A contest robot needs a simple hand for waving, punching and pushing; it does not grip. Datum: the flat end face of the forearm bracket, centred on the arm.

1. The face is 20 mm wide and 48 mm long from front to back. It has four M2.5 clearance holes on a 14 mm circle, at 45 degrees to its edges, round an 8 mm centre hole. A jig's pin fills the centre holes of bracket and hand while they are screwed together. Screws come from the arm's side, so nuts must fit on the hand's side.
2. The elbow axis lies 27.5 mm behind the face and runs front to back.
3. The hand reaches at least 50 mm beyond the face.
4. It pushes or lifts 50 g at its tip.
5. If the hand jams, the elbow servo stalls at 1.5 N m, and the hand must not bend permanently.
6. Children handle it and it hits the floor in falls.
7. One hand for each arm, 2,000 a year.

Stall is the load that counts, since 50 g is only 0.5 N. The tip is about 88 mm from the elbow, so 1.5 N m presses there with 17 N, against the flat of the blade.

I use one strip of 1.5 mm 5052, laser cut, deburred and bent twice, then anodised. A base takes the four screws. The palm turns down 12.5 mm to one side of the arm's centre, which leaves room for the nuts. The finger then bends back by 22 degrees. Over its 33 mm that brings it 12.4 mm inward, so the tip lies on the arm's centreline and a push there does not twist the arm.

The blade tapers from 42 to 25 mm. Its two three-cornered windows save a little mass. The weakest section is beside the palm window, with 20 mm of metal left: 17 N × 35.5 mm gives about 80 MPa, well below the sheet's yield. The tip's corners are rounded, but laser cutting leaves the sheet's edges sharp enough to cut a child. So the flat blank is brushed on both faces before it is bent, which rounds every edge by about 0.3 mm, those of the windows too. The program draws these edges square.

The part in FreeCAD (millimetres):

```python
"""Hand."""

import math

import FreeCAD as App
import Part
from FreeCAD import Vector

THIN = 1.5
M25_CLEAR = 2.7
BOLT_CIRCLE, CENTRE_HOLE = 14.0, 8.0
BRACKET_W = 20.0
HAND_W, KNUCKLE_W, TIP_W = 42.0, 35.0, 25.0
HAND_OUT, PALM, FINGER, KNUCKLE_ANGLE = 12.5, 26.5, 33.0, 22.0
PALM_WINDOW, FINGER_WINDOW, HAND_WINDOW_W = (5.5, 22.5), (24.0, 6.5), 17.0


def root(x, y, heading):
    """Where a bend starts on a sheet's underside; the flange leaves toward heading, in degrees from +x."""
    return App.Placement(Vector(x, y, 0), App.Rotation(Vector(0, 0, 1), heading - 90))


def flange(part, start, leaf, width, t, angle=90):
    """Adds a bend and the flat leaf beyond it, and gives the leaf's place."""
    section = Part.Face(Part.makePolygon([
        Vector(-width / 2, 0, 0),
        Vector(-width / 2, 0, t),
        Vector(width / 2, 0, t),
        Vector(width / 2, 0, 0),
        Vector(-width / 2, 0, 0),
    ]))
    bend = section.revolve(Vector(0, 0, 2 * t), Vector(1, 0, 0), angle)
    axis = start * App.Placement(Vector(0, 0, 2 * t), App.Rotation())
    place = (axis
             * App.Placement(Vector(0, 0, 0), App.Rotation(Vector(1, 0, 0), angle))
             * App.Placement(Vector(0, 0, -2 * t), App.Rotation()))
    part = part.multiFuse([bend.transformed(start.toMatrix()), leaf.transformed(place.toMatrix())])
    return part.removeSplitter(), place


def horn_holes(at=(0, 0), turn=45, d=M25_CLEAR):
    """The kit's pattern: four holes on the bolt circle round a centre hole."""
    centre = Vector(at[0], at[1], 0)
    holes = [Part.makeCylinder(CENTRE_HOLE / 2, THIN, centre)]
    for i in range(4):
        a = math.radians(turn + 90 * i)
        offset = Vector(math.cos(a), math.sin(a), 0) * (BOLT_CIRCLE / 2)
        holes.append(Part.makeCylinder(d / 2, THIN, centre + offset))
    return holes


HAND_ROOT = HAND_OUT - 2 * THIN


def upright_edges(shape):
    return [e for e in shape.Edges if e.BoundBox.ZLength > THIN / 2]


def hand_base():
    base = Part.makeBox(BRACKET_W / 2 + HAND_ROOT, HAND_W, THIN, Vector(-BRACKET_W / 2, -HAND_W / 2, 0))
    corners = [e for e in upright_edges(base) if e.CenterOfMass.x < 0]
    return base.makeFillet(1, corners).cut(horn_holes())


def prism(points):
    """A sheet-thick plate with the given corners."""
    corners = [Vector(x, y, 0) for x, y in points]
    return Part.Face(Part.makePolygon(corners + corners[:1])).extrude(Vector(0, 0, THIN))


def blade(wide, narrow, length, window, tip=False):
    """A tapered panel with a three-cornered window, given by its apex and its base."""
    apex, base = window
    corners = [(0, apex), (HAND_WINDOW_W / 2, base), (-HAND_WINDOW_W / 2, base)]
    panel = prism([(wide / 2, 0), (narrow / 2, length), (-narrow / 2, length), (-wide / 2, 0)])
    if tip:
        panel = panel.makeFillet(1, [e for e in upright_edges(panel) if e.CenterOfMass.y > length / 2])
    hole = prism(corners if apex < base else corners[::-1])
    hole = hole.makeFillet(0.75, upright_edges(hole))
    return panel.cut(hole)


def hand_palm():
    return blade(HAND_W, KNUCKLE_W, PALM, PALM_WINDOW)


def hand_finger():
    return blade(KNUCKLE_W, TIP_W, FINGER, FINGER_WINDOW, tip=True)


def make_hand():
    """Edges are drawn square; deburring rounds them all by about 0.3 before the sheet is bent."""
    hand = hand_base()
    hand, palm = flange(hand, root(HAND_ROOT, 0, 0), hand_palm(), HAND_W, THIN)
    knuckle = palm * App.Placement(Vector(0, PALM, 0), App.Rotation())
    hand, _ = flange(hand, knuckle, hand_finger(), KNUCKLE_W, THIN, KNUCKLE_ANGLE)
    return hand


result = make_hand()
Part.show(result)
```
